On a slim robot forearm, a cable has to turn over the top of a belt pulley with very little height to spare. The lid above it is the subject here. Origin: the wrist's axis; y along the link; heights from the forearm's rim.

- Rim: 49 mm radius round the axis at +y, flanks at x = ±45, square end at y = −152 with 9 mm corners, wall 8 mm.
- M3 threads, 7 mm deep, at (0, 44), (±44, 0), (±40, −50), (±40, −102) and (±30, −147).
- Cable: its top lies 17.5 mm high, within 20 mm of the axis, held there by a clip. It must not rub.
- The lid should be as low as the cable allows, 22 mm at most.
- Hands touch it; it carries nothing but knocks.
- Fifty a year, removed for service with a hex key.

The cable's top at 17.5 mm decides this lid. With a 2 mm roof and an outside height of 20 mm, the inside stands at 18 mm and clears the cable by 0.5 mm. A 3 mm roof at the same height would press 0.5 mm into it.

The thin roof is acceptable because its flat part is only about 51 mm wide between the flanks and carries no working load. It does dent more easily than a thicker one.

Elsewhere there is more metal. The sides grow thicker toward the rim and end in a land about 10 mm wide, which holds nine M3×8 screws in 6.2 mm counterbores, with 3 mm under each head.

Outside, a 4 mm lip and a bevel 18 mm wide, with edges rounded to 6 mm, keep it smooth to the hand. I mill it from 6061-T6 plate in two set-ups, 201 mm by 98 mm.

The part in build123d (millimetres):

```python
"""Forearm cover."""

import math
from collections import namedtuple
from functools import cache
from build123d import *

class Sizes:
    """A list of named sizes."""

    def __init__(self, **given):
        vars(self).update(given)


LEAD_IN = 0.5  # chamfer on bores and spigots
PITCH = {2: 0.4, 2.5: 0.45, 3: 0.5, 4: 0.7, 5: 0.8, 6: 1, 8: 1.25}
CLEAR = {2: 2.4, 2.5: 2.9, 3: 3.4, 4: 4.5, 5: 5.5, 6: 6.6, 8: 9}
SUNK_HEAD = 2.24  # ISO 10642: head across, in thread diameters
SUNK_BELOW = 0.3  # a countersunk head lies this far under a round wall
SCREW_INSET = 5
ELBOW = Sizes(side=-1, radius=54, half=52, blend=400, end=115, corner=0, slab=56, rim=72, cover=23, bevel=22, lip_round=0,
              tip_screws=(-33, 33), flank_screws=(12, 75), end_screws=26, ramp=(86, 6),
              waist=(65, 56, 23), pocket_half=38.5, collar=(76, 30, 90, 50), back=44, lean=40, flare=9, pocket_end=103)
FOREARM = Sizes(side=-1, radius=49, half=45, blend=350, end=-152, corner=9, slab=28, rim=46, cover=20, bevel=18, lip_round=6,
                tip_screws=(0,), flank_screws=(0, -50, -102), end_screws=30,
                back=42, back_round=20, hump=36, hump_foot=-118, window=(18, 30, -136), hollow=(-4.5, 50, -134), roof=2)  # back, hump and the cover's thinner roof
WRIST = Sizes(side=1, radius=48, half=41, blend=30, end=112, corner=9, slab=26, rim=38, cover=18, bevel=16, lip_round=6,
              tip_screws=(0,), flank_screws=(0, 58), end_screws=25, edge=6, pocket_half=33,
              drum_end=93, drum_round=6, boss=(21.5, 13, 78, 20), pocket_end=104)
COVER = Sizes(lip=4, face_corner=9, face_round=6, wall=3, land=9.5, inner_round=5, seat=3, recess=6.2, screw_length=8)
ELBOW.board, FOREARM.board, WRIST.board = (46, 10), (-48, 6), (46, 6)
Holes = namedtuple("Holes", "kind d depth places")


def pilot_depth(holes):
    return holes.depth + 4 * PITCH[holes.d]


def drill(*sets):
    """Cuts these holes in the piece that is being built."""
    for h in sets:
        r = h.d / 2
        if h.kind == "tap":
            core = r - PITCH[h.d] / 2
            outline = [(r, 0), (r, -h.depth), (core, -h.depth), (core, -pilot_depth(h)), (0, -pilot_depth(h))]
        elif h.kind == "sink":
            mouth, r = SUNK_HEAD * r + SUNK_BELOW, CLEAR[h.d] / 2
            outline = [(mouth, 0), (r, r - mouth), (r, -h.depth), (0, -h.depth)]
        elif h.kind == "seat":
            outline = [(r + LEAD_IN, 0), (r, -LEAD_IN), (r, -h.depth), (0, -h.depth)]
        else:
            outline = [(r, 0), (r, -h.depth), (0, -h.depth)]
        cutter = Solid.revolve(Face(Wire.make_polygon([(x, 0, z) for x, z in [(0, 0), *outline]])), 360, Axis.Z)
        add([place * cutter for place in h.places], mode=Mode.SUBTRACT)


def level(z, up=1):
    """A face at that height which looks up or down."""
    return Pos(0, 0, z) * Rot(0, 0 if up > 0 else 180, 0)


def polar(radius, angle):
    return radius * math.cos(math.radians(angle)), radius * math.sin(math.radians(angle))


def blend_run(link):
    """How far from the axis the round end has blended into the straight flanks."""
    return math.sqrt((link.radius + link.blend) ** 2 - (link.half + link.blend) ** 2)


def paddle(link, inset=0, corner=0, end=None):
    """A link's outline: a round end, blended into straight flanks, and a square end."""
    way, run = math.copysign(1, link.end), blend_run(link)
    radius, half, share = link.radius - inset, link.half - inset, (link.radius - inset) / (link.radius + link.blend)
    end = link.end - way * inset if end is None else end
    x, y = (link.half + link.blend) * share, way * run * share
    with BuildSketch() as outline:
        with BuildLine():
            ThreePointArc((-x, y), (0, -way * radius), (x, y))
            for hand in (1, -1):
                TangentArc((hand * half, way * run), (hand * x, y), tangent=(0, -way))
                Line((hand * half, way * run), (hand * half, end - way * corner))
                if corner:
                    TangentArc((hand * half, end - way * corner), (hand * (half - corner), end), tangent=(0, way))
            Line((half - corner, end), (corner - half, end))
        make_face()
    return outline.sketch


def cover_screws(link, face):
    way, radius = math.copysign(1, link.end), link.radius - SCREW_INSET
    spots = [polar(radius, angle - way * 90) for angle in link.tip_screws]
    for z in link.flank_screws:
        short = max(blend_run(link) - abs(z), 0)
        on_round = abs(z) < blend_run(link) * radius / (link.radius + link.blend)
        x = math.sqrt(radius ** 2 - z ** 2) if on_round else link.half + link.blend - math.sqrt((link.blend + SCREW_INSET) ** 2 - short ** 2)
        spots += [(x, z), (-x, z)]
    spots += [(hand * link.end_screws, link.end - way * SCREW_INSET) for hand in (1, -1)]
    return [face * Pos(x, y) for x, y in spots]


def cover_holes(link):
    return [Holes("flat", COVER.recess, link.cover - COVER.seat, cover_screws(link, level(link.cover))),
            Holes("drill", CLEAR[3], COVER.seat, cover_screws(link, level(COVER.seat)))]


def cover_room(link):
    return link.cover - getattr(link, "roof", COVER.wall)


def cover(link):
    ramp, inset = getattr(link, "ramp", None), link.bevel + COVER.wall / 2
    end = link.end + link.bevel if ramp else None  # the ramp cuts this end back
    outline = paddle(link, corner=link.corner, end=end)
    with BuildPart() as room:
        loft([Pos(0, 0, -1) * paddle(link, COVER.land, COVER.face_corner + inset - COVER.land), Pos(0, 0, cover_room(link)) * paddle(link, inset, COVER.face_corner)], ruled=True)
        fillet(room.faces().sort_by(Axis.Z)[-1].edges(), COVER.inner_round)
    with BuildPart() as shell:
        extrude(outline, amount=COVER.lip, dir=(0, 0, 1))
        loft([Pos(0, 0, COVER.lip) * outline, Pos(0, 0, link.cover) * paddle(link, link.bevel, 0 if ramp else COVER.face_corner, end)], ruled=True)
        fillet([e for e in shell.faces().sort_by(Axis.Z)[-1].edges() if not ramp or e.center().Y < link.end], COVER.face_round)
        if link.lip_round:
            fillet(shell.edges().filter_by(lambda e: abs(e.bounding_box().min.Z - COVER.lip) + e.bounding_box().size.Z < 0.01), link.lip_round)
        if ramp:  # the elbow's cover runs out in a curve toward the forearm
            with BuildSketch(Plane.YZ):
                with BuildLine():
                    TangentArc((ramp[0], link.cover), (link.end, ramp[1]), tangent=(1, 0))
                    Polyline((link.end, ramp[1]), (link.end, -1), (end + 1, -1), (end + 1, link.cover + 1), (ramp[0], link.cover + 1), (ramp[0], link.cover))
                make_face()
            extrude(amount=link.radius, both=True, mode=Mode.SUBTRACT)
        add(room.part, mode=Mode.SUBTRACT)
        drill(*cover_holes(link))
    return shell.part


@cache
def make_forearm_cover():
    return cover(FOREARM)


result = make_forearm_cover()
```
